- Top closure of a round underwater instrument, IP67, which also carries an antenna mast. Datum: the housing's top face, z up, y aft.
- Housing: 128 mm outside, 108 bore. A ledge at z = -14 leaves 84 mm open; six M4 x 20 screws come up through its 8 mm thickness, on radius 47.5, equally spaced from the x axis. O-ring 104 x 2.5.
- Mast foot on top: 104 mm across, four M6 x 30 screws at x = ±33, y = ±24, through 17 mm of foot.
- The mast's worst moment is 33 N m.
- Right-angle connector at y = -38: head 22 mm across, stem M12 x 1.5 and 12 long. The nut needs 22 mm of spanner room below. Its plug slides in from the front; the foot is cut away above it.
- Sun and fresh water. 300 a year.

The cap is seal, mast base and cable entry in one. Acetal takes strong threads and is turned in two chuckings, then milled from both sides. It must be a UV-stabilised grade: plain acetal chalks and grows brittle in the sun.

A 107.8 mm spigot seats on the ledge, with 0.2 mm left open at the housing's top so that the seat is certain. The ring's groove is 104 mm at the root: 20% squeeze. The M4 threads are blind, so no screw hole leads to the water.

It stands 21 mm above the housing. A 10 mm edge radius still leaves a 108 mm flat for the foot. The M6 threads are 15 mm deep and take 13 mm of screw; 33 N m pulls each with less than 250 N.

A recess 28 mm wide, open to the front, sinks the connector. Its floor at z = 4 leaves a 6 mm panel over the 84 mm room. A 54 mm core is bored up between the foot's screws and leaves 6 mm of top.

CAD program (CadQuery, mm):

```python
"""Cap. z = 0 on the housing's top; the spigot seats on the ledge."""

import math
import cadquery as cq

pitches = {3: 0.5, 4: 0.7, 5: 0.8, 6: 1.0, 8: 1.25}
socket_hole, socket_room = 12.2, 22
panel_t = 6
body_d = 128
spigot_d = 107.8
spigot_h = 14
seal_root = 104
seal_w = 3.4
head_screw = 4
cap_h, cap_edge, cap_gap = 21, 10, 0.2
cap_core_d, cap_core_y, cap_core_z = 54, 8, 15
cap_room_d = 84
cap_screw_r = 47.5
cap_screws = 6
cap_thread = 13.5
socket_y, socket_recess_w, socket_seat = -38, 28, 4
cap_ceiling = socket_seat - panel_t
foot_screw = 6
foot_screw_x = 33
foot_screw_y = 24
foot_thread = 15


def core_of(d):
    """The tap drill."""
    return round(d - pitches[d] + 0.01, 1)


def drilled_for(d, depth):
    """How deep a hole is drilled for a blind thread."""
    return depth + math.ceil(3 * pitches[d] + 0.2) / 2


def tapped(points, d, depth):
    """A blind thread at each point, with its drilled end."""
    return points.cboreHole(core_of(d), d, depth, drilled_for(d, depth))


def from_below(x, y, z=0):
    return cq.Workplane(cq.Plane((x, y, z), (1, 0, 0), (0, 0, -1)))


cap_seal_z = -3 - seal_w

r, spigot = body_d / 2, spigot_d / 2
cap = (
    cq.Workplane("XZ")
    .moveTo(0, cap_h)
    .lineTo(r - cap_edge, cap_h)
    .tangentArcPoint((r, cap_h - cap_edge), relative=False)
    .lineTo(r, cap_gap)
    .lineTo(spigot, cap_gap)
    .lineTo(spigot, cap_seal_z + seal_w)
    .lineTo(seal_root / 2, cap_seal_z + seal_w)
    .lineTo(seal_root / 2, cap_seal_z)
    .lineTo(spigot, cap_seal_z)
    .lineTo(spigot, 1 - spigot_h)
    .lineTo(spigot - 1, -spigot_h)
    .lineTo(cap_room_d / 2, -spigot_h)
    .lineTo(cap_room_d / 2, cap_ceiling)
    .lineTo(0, cap_ceiling)
    .close()
    .revolve(360, (0, 0), (0, 1))
)

socket_recess = (
    cq.Workplane("XY", origin=(0, socket_y - r / 2, socket_seat))
    .slot2D(r + socket_recess_w, socket_recess_w, 90)
    .extrude(cap_h)
)
core = (
    cq.Workplane("XY", origin=(0, cap_core_y, cap_ceiling))
    .circle(cap_core_d / 2)
    .extrude(cap_core_z - cap_ceiling)
)
cap = cap.cut(socket_recess).cut(core)

cap = (
    cap.copyWorkplane(from_below(0, socket_y, -spigot_h))
    .pushPoints([(0, 0)])
    .cboreHole(socket_hole, socket_room, spigot_h + cap_ceiling)
)
cap = tapped(
    cap.copyWorkplane(from_below(0, 0, -spigot_h)).polarArray(cap_screw_r, 0, 360, cap_screws),
    head_screw,
    cap_thread,
)
cap = tapped(
    cap.copyWorkplane(cq.Workplane("XY", origin=(0, 0, cap_h))).rarray(2 * foot_screw_x, 2 * foot_screw_y, 2, 2),
    foot_screw,
    foot_thread,
)

result = cap
```
